- Closes the rear of a bench-sized feeder; carries handle and controls. Datum: y from centre, z from the underside, depth d inward from the outer face.
- Bottom bar: tongue 5 high, ending at d 3.5, M4 screws at y ±6, d 9; its full height starts at d 16.5.
- Side covers: 38 apart; M3 at z 9 and 127, d 9. Top cover: 1.5 thick, top at z 136, ending at d 3.5; M3 at y ±6, d 9.
- At y −6: M12 × 1 socket with leads, z 29; toggle, z 46, M6 bush, body 8 × 13 high; two dials, z 67 and 96, M7 bush 5 long with 2 mm nut, body 17 across, terminal board 15 high reaching y 8, anti-turn peg 7.8 below centre; lamp, z 116, M6.
- Handle: 5 mm legs at y 8, z 26 and 116, ending at d 10, M3 threads inside. Takes 200 N pull, 100 N sideways, 53 out.
- Inside: three 8 mm wide tie mounts, two earth terminals joined by under 1 ohm.
- Dry indoor use; 300 yearly.

A thin plate would suit the controls, but the handle needs depth. I therefore pocket a 16 mm block of 6061-T6 from behind and leave the full depth where something bears on it.

The 16 mm is the handle's stack: 10 for the leg, 4 under its screw and 2 for the head. Pushed sideways, each leg presses its seat with about 6 × 50 × 58 / (5 × 10²) = 35 MPa, well within the alloy.

Behind the controls a 3 mm skin remains, because the dials' 5 mm bushes also carry a 2 mm nut. The lowest pocket wall lies 0.2 mm under the toggle's body and keeps it from turning. Blind holes take the dials' pegs.

The upper pocket narrows from 27 to 19 mm beside the top handle seat, which the full width would cut open. An 8.2 mm rib between the pockets carries two tie mounts, and a 9 mm land along one edge takes the earth screws. The panel is anodised, but the earth seats stay bare. The socket's leads leave through a chamfered 13 mm bore.

The model, in CadQuery:

```python
"""Rear panel: x is the brief's y, y is its z, and z points out of the face, so d = -z."""

import cadquery as cq

HEIGHT = 136
INSIDE = 38
TONGUE_T = 5
TOP_T = 1.5
SHORT_M3 = (3, 7)
TAP_M4 = (4, 8.5)
CLEAR, CLOSE_M3 = {3: 3.4, 4: 4.5, 5: 5.5}, 3.2
PITCH = {3: 0.5, 4: 0.7, 5: 0.8, 12: 1}
COUNTERBORE = {3: 6.5, 4: 8, 5: 10}
PANEL_T, SKIN, POCKET_R = 16, 3, 5.5
POCKET_X, POCKETS = -17, ((39.3, 27, 38), (85.5, 27, 22), (85.5, 19, 37))
PANEL_SCREW, PANEL_SCREW_X = 9, 6
COLUMN, LAMP_H, KNOB_HEIGHTS, SWITCH_H, SOCKET_H = -6, 116, (96, 67), 46, 29
SMALL_BUSH = 6
POT_BUSH = 7
SOCKET_BUSH = 12
BUSH_PLAY = 0.2
KNOB_TURN = 300
PEG_R = 7.8
PEG_DEPTH = 2.2
TICKS, TICK_R, TICK_L, TICK_W, TICK_DEPTH = 11, 10.5, 2.5, 1, 0.2
HANDLE_SPAN = 90
HANDLE_X = 8
HANDLE_H = 26
HANDLE_SEAT = 5.1
HANDLE_IN = 10
HANDLE_GRIP = 4
LEAD_BORE = 13
LEAD_DEPTH = 7.5
LEAD_CHAMFER = 0.8
RIB_H, RIB_X, STRAP_H, LAND_X, EARTH_HEIGHTS = 81.5, 4, 130, 14.5, (55, 98)
SIDES = (-1, 1)
PANEL_SIDE_HOLES = [(h, -PANEL_SCREW) for h in (PANEL_SCREW, HEIGHT - PANEL_SCREW)]
PANEL_END_HOLES = [(s * PANEL_SCREW_X, -PANEL_SCREW) for s in SIDES]
PEG_HOLES = [(COLUMN, h - PEG_R) for h in KNOB_HEIGHTS]
EARTH_HOLES = [(LAND_X, h) for h in EARTH_HEIGHTS]
MOUNT_HOLES = [(-RIB_X, RIB_H), (RIB_X, RIB_H), (0, STRAP_H)]
HANDLE_SPOTS = [(HANDLE_X, HANDLE_H), (HANDLE_X, HANDLE_H + HANDLE_SPAN)]
SOCKET_HOLE = (COLUMN, SOCKET_H)
PANEL_BORES = {SMALL_BUSH + BUSH_PLAY: [(COLUMN, SWITCH_H), (COLUMN, LAMP_H)], POT_BUSH + BUSH_PLAY: [(COLUMN, h) for h in KNOB_HEIGHTS]}


def bore(start, spots, d, depth):
    return start.pushPoints(spots).circle(d / 2).extrude(depth)


def tap(start, spots, d, depth, way=1):
    """Blind threads, drilled three pitches deeper."""
    thread = bore(start, spots, d, way * depth)
    return thread.union(bore(start, spots, d - PITCH[d], way * (depth + 3 * PITCH[d])))


def ticks(h):
    """The scale marks round a knob."""
    return (
        cq.Workplane("XY", origin=(COLUMN, h, 0))
        .polarArray(TICK_R, 90 - KNOB_TURN / 2, KNOB_TURN, TICKS)
        .slot2D(TICK_L, TICK_W)
        .extrude(-TICK_DEPTH)
    )


front = cq.Workplane("XY")
skin_back = cq.Workplane("XY", origin=(0, 0, -SKIN))
back = cq.Workplane("XY", origin=(0, 0, -PANEL_T))
foot = cq.Workplane("XZ", origin=(0, TONGUE_T, 0))
top = cq.Workplane("XZ", origin=(0, HEIGHT - TOP_T, 0))
bolt_seat = cq.Workplane("XY", origin=(0, 0, -HANDLE_IN - HANDLE_GRIP))

panel = (
    cq.Workplane("YZ")
    .polyline([(0, 0), (0, -SKIN), (TONGUE_T, -SKIN), (TONGUE_T, -PANEL_T), (HEIGHT - TOP_T, -PANEL_T),
               (HEIGHT - TOP_T, -SKIN), (HEIGHT, -SKIN), (HEIGHT, 0)])
    .close()
    .extrude(INSIDE / 2, both=True)
)
for low, width, height in POCKETS:
    pocket = (
        cq.Workplane("XY", origin=(POCKET_X, low, -SKIN - PANEL_T))
        .box(width, height, PANEL_T, centered=False)
        .edges("|Z")
        .fillet(POCKET_R)
    )
    panel = panel.cut(pocket)
for h in KNOB_HEIGHTS:
    panel = panel.cut(ticks(h))
for d, spots in PANEL_BORES.items():
    panel = panel.cut(bore(front, spots, d, -SKIN))
panel = panel.cut(bore(skin_back, PEG_HOLES, CLEAR[3], PEG_DEPTH))
for s in SIDES:
    side = cq.Workplane("YZ", origin=(s * INSIDE / 2, 0, 0))
    panel = panel.cut(tap(side, PANEL_SIDE_HOLES, *SHORT_M3, way=-s))
panel = (
    panel
    .cut(tap(top, PANEL_END_HOLES, *SHORT_M3))
    .cut(tap(back, EARTH_HOLES + MOUNT_HOLES, *SHORT_M3))
    .cut(tap(foot, PANEL_END_HOLES, *TAP_M4, way=-1))
    .cut(bore(front, [SOCKET_HOLE], SOCKET_BUSH, -PANEL_T))  # M12 x 1
    .cut(bore(back, [SOCKET_HOLE], LEAD_BORE, LEAD_DEPTH))
    .edges(cq.selectors.NearestToPointSelector((COLUMN, SOCKET_H, -PANEL_T)))
    .chamfer(LEAD_CHAMFER)
    .cut(bore(front, HANDLE_SPOTS, HANDLE_SEAT, -HANDLE_IN))
    .cut(bore(bolt_seat, HANDLE_SPOTS, CLOSE_M3, HANDLE_GRIP))
    .cut(bore(bolt_seat, HANDLE_SPOTS, COUNTERBORE[3], -PANEL_T))
)

result = panel
```
